- Stiffens a bay of a cart's deck that has no opening in it.
- The bay: 20 mm deck plate above, 740 mm between the faces of two cross beams, 1,252 mm between the girders.
- Cross beams: 200 mm deep hollow sections with 20 mm corner radii, welded to the deck along their top edges.
- Two of these parts share the bay, each 210 mm from the cart's centreline, running from beam to beam.
- Load: a block on the deck presses with 52 kPa, so about 16 kN falls to each.
- Dry hall; 60 a year.

A plain upright plate does this job: 740 long, 120 deep and 15 thick, laser cut from S235. It carries 16 kN over 740 mm, a moment of 1.5 kN m. Alone it has a modulus of 36 cm³ and would work at 42 MPa; the deck welded to its top edge lowers that.

It is shallower than the beams, so it leaves the space below free and its ends land on their flat sides. Both top corners are cut off at 25 x 25 mm. Square corners would foul the weld between beam and deck, and would face the beam's 20 mm radius with nothing to weld to. The plate is symmetric, so it fits either end first.

The part in CadQuery (millimetres):

```python
"""Middle rib."""

import cadquery as cq

BAY = 860
BEAM_W = 120
RIB_T = 15
RIB_H = 120

length = BAY - BEAM_W

snipe = 25  # clears the cross beam's corner and its weld
result = (
    cq.Workplane("XY")
    .box(length, RIB_H, RIB_T, centered=(True, False, False))
    .translate((0, -RIB_H, 0))
    .edges("|Z and >Y")
    .chamfer(snipe)
)
```
